- Holds a small motor and a rotor shaft side by side at the end of a drone's arm, so that their gears mesh: 11.25 mm between axes, backlash only 0.1.
- Origin on the rotor axis, x outward, heights above the floor that the craft stands on.
- Motor at x = -11.25: can 8.5 x 20, standing on height 56.8, shaft down. The can may reach 80 °C and needs moving air. Two 0.7 mm leads run down its side, seen from above 155° anticlockwise from x about the motor's axis.
- Two bronze bushes, 5 outside and 2 long, starting at heights 55.5 and 73. The lower one takes 0.55 N of lift, upward.
- Turning parts: below, the rotor's gear, 19.6 across, whose teeth rise to height 55.2 under lift; above, the propeller's hub, 5.3 across, from height 75 up. The motor goes in with its pinion on, 4.1 across.
- Deck below: top at height 57.9, with holes of 10.75 under the motor and 7.5 under the rotor.
- Pillars press down at height 58.9, at (-4.3, ±7) and at (8.2, 0), where a 1.4 mm screw runs up into the pillar.
- Needed: 400,000 a year, assembled by hand press.

The mesh allows about a tenth of a millimetre, so one moulding holds both axes. Glass-filled nylon stays stiff beside a hot motor.

Plain press fits would ask too much of the mould, so six narrow ribs grip each round part: 0.1 mm tight on the can and 0.05 mm on the bushes. The can stops on a lip at height 56.8. The ring around it ends at 63.5, which leaves two thirds of the can in the air, with only a narrow stave on the rotor's side to guide it in.

The lower bush goes in from below and stops on a ring, which carries the lift. The upper one goes in from above. Between them the tube is cored out to six webs, to avoid thick plastic.

Two spigots, 10.6 and 7.4 mm, drop into the deck, and three feet 1 mm thick lie under the pillars. A small fork beside the ring holds the motor's leads.

The model, in FreeCAD:

```python
"""Motor carrier."""

import math

import FreeCAD as App
import Part
from FreeCAD import Vector

WALL = 0.92
PLAY = 0.1
LEAD_IN = 0.3  # chamfer at the tips of the spigots
CLEAR_D = 1.6
DECK = 57
RIB_T = 0.9
MOTOR_WIRE = 0.7
CLIP_SLOT = 2 * MOTOR_WIRE - 0.05
MODULE = 0.3
PINION_TEETH = 11
GEAR_TEETH = 64
CENTRES = MODULE * (PINION_TEETH + GEAR_TEETH) / 2
MOTOR_D = 8.5
MOTOR_Z = 56.8
BUSH_D = 5
BUSH_L = 2
BUSH_ZS = (55.5, 73)
PRESS, BUSH_PRESS = 0.1, 0.05  # how far the crush ribs bite, on the diameter; less round a bush, where the ring is small and stiff
SEAT_PLAY, CRUSH_RIB_W, TUBE_RIB_T = 0.3, 0.4, 0.7
CARRIER_Z, TUBE_D, TUBE_TOP, TUBE_SPIGOT_D, TUBE_BORE, SHOULDER_D = 55.6, 8.7, 75.8, 7.4, 6.8, 3.7
SLEEVE_D, SLEEVE_TOP, SLEEVE_LIP_D, STAVE_W, STAVE_TOP, FOOT_T, FOOT_W = 10.6, 63.5, 6.5, 3, 75.6, 1, 3.8
LEAD_ANGLE = 155
FORK_R = 7.2
FLOOR = DECK + WALL
HUB_Z = BUSH_ZS[1] + BUSH_L
EARS = [(-4.3, 7), (-4.3, -7)]
GUARD_SCREW_X = 8.2

ORIGIN, Z_AXIS = Vector(0, 0, 0), Vector(0, 0, 1)


def tan(degrees):
    return math.tan(math.radians(degrees))


def block(x0, x1, y0, y1, z0, z1):
    """A box between two values of each coordinate."""
    return Part.makeBox(abs(x1 - x0), abs(y1 - y0), abs(z1 - z0), Vector(min(x0, x1), min(y0, y1), min(z0, z1)))


def post(x, y, root, tip, d, draft=0.0):
    """A boss or core pin along z: d across at its tip, wider toward its root by the draft."""
    base, direction, length = Vector(x, y, root), Vector(0, 0, math.copysign(1, tip - root)), abs(tip - root)
    if draft:
        return Part.makeCone(d / 2 + length * tan(draft), d / 2, length, base, direction)
    return Part.makeCylinder(d / 2, length, base, direction)


def peg(x, y, root, tip, d, draft=0.0):
    """A post with a lead-in at its tip."""
    neck = tip - math.copysign(LEAD_IN, tip - root)
    return post(x, y, root, neck, d, draft).fuse(post(x, y, neck, tip, d - 2 * LEAD_IN, 45))


def pad(x0, x1, y0, y1, root, tip, draft=1.0):
    """A rib or window along z: of these sizes at its tip, wider toward its root by the draft."""
    x0, x1 = sorted((x0, x1))
    y0, y1 = sorted((y0, y1))
    sections = []
    for z, g in ((root, abs(tip - root) * tan(draft)), (tip, 0)):
        corners = [(x0 - g, y0 - g), (x1 + g, y0 - g), (x1 + g, y1 + g), (x0 - g, y1 + g), (x0 - g, y0 - g)]
        sections.append(Part.makePolygon([Vector(x, y, z) for x, y in corners]))
    return Part.makeLoft(sections, True, True)


def pod_points():
    """Where the three pillars press, seen from the rotor; the first takes the screw."""
    return [(GUARD_SCREW_X, 0), *EARS]


def foot(x, y):
    """A foot from the rotor's axis to a pillar, round at its end."""
    reach, r = math.hypot(x, y), FOOT_W / 2
    sides = Part.makePolygon([Vector(reach, -r, FLOOR), Vector(0, -r, FLOOR), Vector(0, r, FLOOR), Vector(reach, r, FLOOR)])
    end = Part.Arc(Vector(reach, r, FLOOR), Vector(reach + r, 0, FLOOR), Vector(reach, -r, FLOOR)).toShape()
    profile = Part.Face(Part.Wire(sides.Edges + [end]))
    return profile.extrude(Vector(0, 0, FOOT_T)).rotated(ORIGIN, Z_AXIS, math.degrees(math.atan2(y, x)))


def crush_ribs(x, d, bite, floor, mouth):
    """Six ribs that centre and grip a round of size d whatever the mould's scatter; each starts with a lead-in."""
    crest, foot_r = (d - bite) / 2, d / 2 + SEAT_PLAY
    points = [(crest, floor), (crest, mouth + math.copysign(0.4, floor - mouth)), (foot_r - PLAY, mouth), (foot_r, mouth), (foot_r, floor), (crest, floor)]
    profile = Part.Face(Part.makePolygon([Vector(r, 0, z) for r, z in points]))
    arc = math.degrees(CRUSH_RIB_W / crest)
    rib = profile.revolve(ORIGIN, Z_AXIS, arc)
    return [rib.rotated(ORIGIN, Z_AXIS, 30 + 60 * k - arc / 2).translated(Vector(x, 0, 0)) for k in range(6)]


def make_carrier():
    """Holds motor and rotor shaft at their centre distance; drawn about the rotor. Glass-filled, so that the ribs keep their grip on a warm motor."""
    tube = post(0, 0, FLOOR, TUBE_TOP, TUBE_D, 0.5)
    tube_spigot = peg(0, 0, FLOOR, CARRIER_Z, TUBE_SPIGOT_D)
    sleeve_spigot = peg(-CENTRES, 0, FLOOR, CARRIER_Z, SLEEVE_D)
    # The seam of the sleeve's cone is turned to where a prong of the fork covers it
    sleeve = post(-CENTRES, 0, FLOOR, STAVE_TOP, SLEEVE_D, 0.7).rotated(Vector(-CENTRES, 0, 0), Z_AXIS, LEAD_ANGLE + 12)
    # Above its ring the sleeve is only a stave that guides the motor in, so two thirds of the can lie bare in the air
    low_y = (STAVE_W + 0.4) / 2
    high_y = low_y - (STAVE_TOP - SLEEVE_TOP) * tan(1)
    outline = [(-low_y, SLEEVE_TOP), (low_y, SLEEVE_TOP), (high_y, STAVE_TOP), (-high_y, STAVE_TOP), (-low_y, SLEEVE_TOP)]
    stave = Part.Face(Part.makePolygon([Vector(-CENTRES, y, z) for y, z in outline])).extrude(Vector(SLEEVE_D, 0, 0))
    bare = block(-2 * CENTRES, -CENTRES + SLEEVE_D / 2 + 0.5, -SLEEVE_D, SLEEVE_D, SLEEVE_TOP, STAVE_TOP).cut(stave)
    sleeve = sleeve.cut(bare)
    rib = pad(-CENTRES + MOTOR_D / 2, -BUSH_D / 2, -RIB_T / 2, RIB_T / 2, FLOOR, TUBE_TOP - 2, 0.6)
    # A fork holds the leads taut against the can
    prongs = [pad(MOTOR_D / 2, FORK_R, side * (CLIP_SLOT / 2 + 0.05), side * (CLIP_SLOT / 2 + RIB_T), FLOOR, SLEEVE_TOP, 0.6) for side in (1, -1)]
    prongs = [prong.rotated(ORIGIN, Z_AXIS, LEAD_ANGLE).translated(Vector(-CENTRES, 0, 0)) for prong in prongs]
    # Three feet, held between the pillars and the deck
    feet = [foot(x, y) for x, y in pod_points()]
    carrier = tube.multiFuse([tube_spigot, sleeve_spigot, sleeve, rib] + prongs + feet).removeSplitter()
    carrier = carrier.cut(post(GUARD_SCREW_X, 0, FLOOR, FLOOR + FOOT_T, CLEAR_D))
    # Seat of an 8.5 mm motor can, which stops on a lip
    for core in (post(-CENTRES, 0, CARRIER_Z, MOTOR_Z, SLEEVE_LIP_D),
                 post(-CENTRES, 0, MOTOR_Z, SLEEVE_TOP, MOTOR_D + SEAT_PLAY),
                 post(-CENTRES, 0, STAVE_TOP, SLEEVE_TOP, MOTOR_D + 2 * SEAT_PLAY - PLAY, 0.5)):
        carrier = carrier.cut(core)
    carrier = carrier.multiFuse(crush_ribs(-CENTRES, MOTOR_D, PRESS, MOTOR_Z, SLEEVE_TOP - 0.3)).removeSplitter()
    # The tube is cored out between six webs; the lower bush stops on a ring and the upper on the three deeper webs
    low, high, seat = BUSH_ZS[0] + BUSH_L, BUSH_ZS[1], BUSH_D + SEAT_PLAY
    webs = [pad(edge, TUBE_D / 2, -TUBE_RIB_T / 2, TUBE_RIB_T / 2, FLOOR, HUB_Z - 0.2, 0.5) for edge in (SHOULDER_D / 2 + 0.2, seat / 2 - 0.05)]
    bore = post(0, 0, TUBE_TOP, FLOOR + FOOT_T, TUBE_BORE, 0.5)
    for k in range(6):
        bore = bore.cut(webs[k % 2].rotated(ORIGIN, Z_AXIS, 30 + 60 * k))
    for core in (bore,
                 post(0, 0, CARRIER_Z, low, seat),
                 post(0, 0, low, FLOOR + FOOT_T, SHOULDER_D),
                 post(0, 0, high, TUBE_TOP, seat)):
        carrier = carrier.cut(core)
    bush_ribs = crush_ribs(0, BUSH_D, BUSH_PRESS, low, CARRIER_Z) + crush_ribs(0, BUSH_D, BUSH_PRESS, high, HUB_Z - 0.2)
    return carrier.multiFuse(bush_ribs).removeSplitter()


result = make_carrier()
Part.show(result)
```
